In a toy robot's right foot, one piece carries the motor and one end of every gear pin. Datum: leg's mid-plane at the floor below the hip; u outward, y back, z up.

- Motor: 20.1 mm across, 15.1 over flats facing front and back, face at u -6.8, axis y -2.5, z 40.3. Its front boss is 6.1 mm. Two ribs in the foot, at u 18.3, keep it from backing out.
- Gears run on 2 mm pins inward of u -8.4, at (y, z) (6.5, 44.7), (10.9, 33.5) and (-2.5, 21.5).
- Two wheels with 24 mm tyres turn on 2 x 28 axles at y -24 and 19, z 12, and reach u 8. They stand on the floor.
- The foot offers 5.15 mm sockets on both axle lines, from u 10.4 to 13.6.
- A cover meets it at u -8.4, with 2.2 x 6.5 tapping screws at (-14.9, 37.3) and (18.3, 44.6). Two pegs of its own hold the inward side in the foot.
- Room: y -40 to 34, z up to 57.
- A 30 N push from the front acts on it.
- 100,000 a year.

Gears of this size mesh well only if their centres are right, so motor and gear pins locate in one 1.6 mm plate, and the axles' outer ends in tubs moulded on it. ABS holds those positions and is stiff enough for the small gear forces.

The motor sits in a 10 mm deep cradle that follows its flats, so it can't turn, and its boss centres in the plate. Pin holes are 2.05 mm and blind, so no pin can wander out. The idler's pin, at (-2.5, 21.5), sits 4.5 mm deep.

Each wheel has a tub about 25.6 mm across inside, which leaves 0.8 mm round the tyre and keeps fluff from the motor. Where the tyres stand out, the tubs are cut off 4.2 mm above the floor at the plate and 5.3 mm at their outer ends. A 5 mm peg on each tub enters the foot's socket and also houses the axle's end. Even 15 N on one peg, 2.4 mm from its root, gives only 3 MPa.

CAD program (FreeCAD, mm):

```python
"""Right gearbox case. Drawn for the left foot with x as u, then mirrored, so that the result's x is -u."""

import math
import FreeCAD as App
import Part
from FreeCAD import Vector

PIN_DRAFT = 0.6
SHUT_OFF = 3.5
SMALL = (2.2, 6.5, 4.2, 1.75)
MODULE = 0.5
SHIFT = 0.3
PINION_TEETH, FIRST_TEETH, SECOND_TEETH, IDLER_TEETH, WHEEL_TEETH = 8, (32, 10), (38, 10), 62, 32
TYRE_D = 24
WHEELS_Y, WHEELBASE = -2.5, 43
MOTOR_AT, FIRST_ANGLE = (WHEELS_Y, 40.3), 26
MOTOR_X = -6.8
PLATE_X = -8.4
COVER_X = -12.1
TUB_X = 8.3
BOX_WALL = 1.3
BOX_FLOOR = 4.2
GEAR_ROOM = 0.4
PIN_D, GEAR_PIN, AXLE = 2, 10, 28
AXLE_BOSS = 5
GEARBOX = [(-34.5, BOX_FLOOR), (-37, 9), (-37, 15.5), (-29.5, 23.6), (-18.8, 29), (-18.8, 39), (-9, 51), (1, 55), (12, 55), (21.6, 47.6), (21.6, 25.3), (27.5, 22.5), (32, 15.5), (32, 9), (29.5, BOX_FLOOR)]
GEARBOX_SCREWS = [(-14.9, 37.3), (18.3, 44.6)]
MOTOR_D = 20.1
MOTOR_FLATS = 15.1
MOTOR_BOSS = 6.1


def tan(degrees):
    return math.tan(math.radians(degrees))


def polar(r, degrees, centre=(0, 0)):
    return centre[0] + r * math.cos(math.radians(degrees)), centre[1] + r * math.sin(math.radians(degrees))


def box(a0, a1, b0, b1):
    return [(a0, b0), (a1, b0), (a1, b1), (a0, b1)]


def ring(outline, h):
    """An outline of (y, z) points as a wire at x = h."""
    return Part.makePolygon([Vector(h, y, z) for y, z in outline + outline[:1]])


def rod(at, d, h0, h1, draft=0):
    """A cylinder of diameter d at h0 that runs to h1, narrowing by the draft."""
    base, along, long = Vector(h0, *at), Vector(1, 0, 0), h1 - h0
    if draft:
        return Part.makeCone(d / 2, d / 2 - long * tan(draft), long, base, along)
    return Part.makeCylinder(d / 2, long, base, along)


def turned(at, *steps):
    """A solid of revolution through steps (height, diameter)."""
    profile = [(steps[0][0], 0), *steps, (steps[-1][0], 0)]
    face = Part.Face(ring([(at[0], at[1] - d / 2) for h, d in profile], 0)) if False else Part.Face(
        Part.makePolygon([Vector(h, at[0], at[1] - d / 2) for h, d in profile + profile[:1]]))
    return face.revolve(Vector(0, *at), Vector(1, 0, 0), 360)


def pilot(at, screw, h0, h1):
    """The hole in which a tapping screw cuts its thread."""
    return rod(at, screw[3] + 0.1, h0, h1, PIN_DRAFT)


def centres(a, b):
    return MODULE * (a + b) / 2


def bearing(a, b):
    return math.degrees(math.atan2(b[1] - a[1], b[0] - a[0]))


def apex(a, b, near, far):
    """The point to the right of a to b that lies near from a and far from b."""
    span = math.dist(a, b)
    return polar(near, bearing(a, b) - math.degrees(math.acos((span ** 2 + near ** 2 - far ** 2) / (2 * span * near))), a)


WHEEL_AT = [(WHEELS_Y + way * WHEELBASE / 2, TYRE_D / 2) for way in (-1, 1)]
IDLER_AT = (WHEELS_Y, TYRE_D / 2 + math.sqrt(centres(IDLER_TEETH, WHEEL_TEETH) ** 2 - (WHEELBASE / 2) ** 2))
FIRST_AT = polar(centres(PINION_TEETH, FIRST_TEETH[0]), FIRST_ANGLE, MOTOR_AT)
SECOND_AT = apex(IDLER_AT, FIRST_AT, centres(SECOND_TEETH[1], IDLER_TEETH), centres(FIRST_TEETH[1], SECOND_TEETH[0]))
GEAR_PINS = [(FIRST_AT, MOTOR_X - GEAR_PIN), (SECOND_AT, MOTOR_X - GEAR_PIN), (IDLER_AT, COVER_X - 1.8)]
AXLE_X = COVER_X - 3.6
AXLE_END = AXLE_X + AXLE + 1.3


def motor_outline(extra, h):
    r, a = MOTOR_D / 2 + extra, MOTOR_FLATS / 2 + extra
    b = math.sqrt(r ** 2 - a ** 2)
    p = [Vector(h, MOTOR_AT[0] + y, MOTOR_AT[1] + z) for y, z in [(a, b), (0, r), (-a, b), (-a, -b), (0, -r), (a, -b)]]
    return Part.Wire([
        Part.Arc(p[0], p[1], p[2]).toShape(),
        Part.LineSegment(p[2], p[3]).toShape(),
        Part.Arc(p[3], p[4], p[5]).toShape(),
        Part.LineSegment(p[5], p[0]).toShape(),
    ])


def motor_block(extra, long, draft):
    """The motor's outline from MOTOR_X on, narrowing by the draft."""
    return Part.makeLoft([motor_outline(extra, MOTOR_X), motor_outline(extra - long * tan(draft), MOTOR_X + long)], True, True)


def gear_room(count, shift):
    """The diameter that a gear needs to turn in."""
    return MODULE * (count + 2 + 2 * shift) + 2 * GEAR_ROOM


def make_left_gearbox_case():
    """A plate with the motor's cradle and a tub for each wheel."""
    tub = TYRE_D + 1.6
    thick = MOTOR_X - PLATE_X
    plate = Part.Face(ring(GEARBOX, PLATE_X)).extrude(Vector(thick, 0, 0))
    plate = plate.makeFillet(2, [e for e in plate.Edges if e.BoundBox.XLength > thick / 2])

    parts = [rod(SECOND_AT, gear_room(SECOND_TEETH[0], -SHIFT) + 2 * BOX_WALL, PLATE_X, MOTOR_X)]
    parts.append(motor_block(0.3 + BOX_WALL, 10, 0.6))
    parts += [turned(at, (PLATE_X, tub + 2 * BOX_WALL + 0.4), (TUB_X + BOX_WALL, tub + 2 * BOX_WALL - 0.3), (TUB_X + BOX_WALL, AXLE_BOSS), (AXLE_END - 0.3, AXLE_BOSS - 0.08), (AXLE_END, AXLE_BOSS - 0.6)) for at in WHEEL_AT]
    parts += [rod(at, 2 * SMALL[0] + 0.3, MOTOR_X, PLATE_X + SMALL[1] + 0.6, 0.6) for at in GEARBOX_SCREWS]
    parts += [rod(at, PIN_D + 2.4, MOTOR_X, x + GEAR_PIN + 1.2, PIN_DRAFT) for at, x in GEAR_PINS]
    case = plate.multiFuse(parts).removeSplitter()

    case = case.cut(motor_block(0.1, 12, -0.6))
    for at in WHEEL_AT:
        case = case.cut(turned(at, (PLATE_X - 1, tub + 0.4), (TUB_X, tub), (TUB_X, PIN_D + 0.05), (AXLE_X + AXLE + 0.15, PIN_D + 0.05)))
    holes = [rod(at, PIN_D + 0.05, PLATE_X - 1, x + GEAR_PIN + 0.15) for at, x in GEAR_PINS]
    holes.append(rod(MOTOR_AT, MOTOR_BOSS + 0.1, PLATE_X - 1, 0))
    holes += [pilot(at, SMALL, PLATE_X - 1, 2) for at in GEARBOX_SCREWS]
    for hole in holes:
        case = case.cut(hole)

    # open where the tyres stand out
    h0, h1 = PLATE_X - 1, 20
    grow = (h1 - h0) * tan(SHUT_OFF)
    opening = Part.makeLoft([
        ring(box(-45, 45, -5, BOX_FLOOR - 0.05), h0),
        ring(box(-45 - grow, 45 + grow, -5 - grow, BOX_FLOOR - 0.05 + grow), h1),
    ], True, True)
    return case.cut(opening).removeSplitter()


piece = make_left_gearbox_case()

result = piece.mirror(Vector(0, 0, 0), Vector(1, 0, 0))
Part.show(result)
```
